We need a closing plate for the open rear of a robot's base, 400 a year. All plugs enter through it. Datum: the base's middle (x) and its underside (z).

Above its foot, the base's end face is 126 wide up to z 42, widens in an S-curve to 168 at z 118, and ends at z 135 with R14 corners. Its M4 threads lie at (x, z) ±74, 125; ±60.5, 63; ±57.5, 5.5; and 0, 5.5. Inside, the walls are 4 thick.

The plate holds an M32 power socket with a Ø37 flange inside, an M25 signal socket with a Ø30 flange, a 15-pole D-sub (cut-out 30.5 × 12.5, screws 33.3 apart) and two M14 air unions. The round sockets each have one flat and must not turn. A shelf inside hangs on two M4 screws at x ±40, z 26. Cable screens reach earth through this plate. Loads are plugging by hand, indoors.

Hand forces and a flat outline with many cut-outs point to laser-cut sheet: 5052, 2 mm thick. It follows the base's outline above the foot, runs on down at 126 wide and ends 0.5 above the underside, so it never touches the table before the base does.

The heavy sockets sit side by side at z 57, x ±27. Their inner flanges are 54 − 18.5 − 15 = 20.5 mm apart. The D-sub and both air unions form a row above, at z 88, and the shelf's screws stay free below.

Threaded barrels get 0.4 mm of play. The M32 and M25 holes keep a flat, 1 mm deep, that stops the sockets from turning when their nuts are tightened. The D-sub's cut-out runs into its two screw holes, so it is one contour.

The plate stays bare, because an anodised layer would insulate the earth path.

CAD program (CadQuery, mm):

```python
"""Rear plate, drawn flat as seen from inside the base: x is from the base's middle, y is the height above its underside (the brief's z), and z runs from the plate's outer face inward."""

import math
import cadquery as cq


def slope(angle):
    return math.tan(math.radians(angle))


CLEAR = {3: 3.4, 4: 4.5, 5: 5.5, 6: 6.6, 8: 9}
BASE_H = 135
WAIST = 63
SHOULDER = 84
WAIST_TOP, SHOULDER_LOW = 42, 118  # the S-curve between waist and shoulder
CORNER_R, CORNER_Z = 14, 122
PLATE_T, PLATE_LOW = 2, 0.5
PLATE_SCREWS = [(-74, 125), (-60.5, 63), (-57.5, 5.5), (0, 5.5), (57.5, 5.5), (60.5, 63), (74, 125)]  # x, z
POWER_AT, SIGNAL_AT, POWER_M, SIGNAL_M = (27, 57), (-27, 57), 32, 25  # rear plate: x, z
BASE_DSUB, BASE_AIR, AIR_M = (-32, 88), [(24, 88), (48, 88)], 14
PANEL_PLAY, SOCKET_FLAT = 0.4, 1  # of threaded barrels in their holes; the flat that keeps a socket from turning
DSUB_CUT, DSUB_SCREWS, DSUB_HOLE = (30.5, 12.5), 33.3, 3.2  # IEC 60807 cut-out for a DA-15 D-sub
SHELF_SCREWS = [(-40, 26), (40, 26)]


def holes(d, at):
    """Cylinders through the plate's thickness."""
    return cq.Workplane("XY").pushPoints(at).circle(d / 2).extrude(PLATE_T)


def dee(wide, high, corner=2):
    """A D-sub's outline, with flanks at 10 degrees and its long side up."""
    top = wide / 2 + corner * (slope(50) - 1)
    low = top - high * slope(10)
    points = [(-low, -high / 2), (low, -high / 2), (top, high / 2), (-top, high / 2), (-low, -high / 2)]
    return cq.Sketch().polygon(points).vertices().fillet(corner)


def dsub_cut(at):
    """The cut-out, run into its two screw holes."""
    slot = cq.Workplane("XY").center(*at).slot2D(DSUB_SCREWS + DSUB_HOLE, DSUB_HOLE).extrude(PLATE_T)
    return cq.Workplane("XY").center(*at).placeSketch(dee(*DSUB_CUT)).extrude(PLATE_T).union(slot)


DECK_EDGE = SHOULDER - CORNER_R + math.sqrt(CORNER_R ** 2 - (BASE_H - CORNER_Z) ** 2)


def plate_outline():
    """The plate without its holes: the right half, mirrored."""
    half, rise = (SHOULDER - WAIST) / 2, (SHOULDER_LOW - WAIST_TOP) / 2
    r = (half ** 2 + rise ** 2) / (2 * half)
    return (
        cq.Workplane("XY")
        .moveTo(0, PLATE_LOW)
        .lineTo(WAIST, PLATE_LOW)
        .lineTo(WAIST, WAIST_TOP)
        .radiusArc((WAIST + half, WAIST_TOP + rise), r)
        .radiusArc((SHOULDER, SHOULDER_LOW), -r)
        .lineTo(SHOULDER, CORNER_Z)
        .radiusArc((DECK_EDGE, BASE_H), -CORNER_R)
        .lineTo(0, BASE_H)
        .close()
        .extrude(PLATE_T)
        .mirror("YZ", union=True)
    )


def socket_hole(m, at):
    """A round hole with a flat at its bottom."""
    r = (m + PANEL_PLAY) / 2
    low = SOCKET_FLAT - r
    half = math.sqrt(r ** 2 - low ** 2)
    return (
        cq.Workplane("XY")
        .center(*at)
        .moveTo(-half, low)
        .threePointArc((0, r), (half, low))
        .close()
        .extrude(PLATE_T)
    )


plate = (
    plate_outline()
    .cut(holes(CLEAR[4], PLATE_SCREWS))
    .cut(dsub_cut(BASE_DSUB))
    .cut(socket_hole(POWER_M, POWER_AT))
    .cut(socket_hole(SIGNAL_M, SIGNAL_AT))
    .cut(holes(AIR_M + PANEL_PLAY, BASE_AIR))
    .cut(holes(CLEAR[4], SHELF_SCREWS))
)

result = plate
```
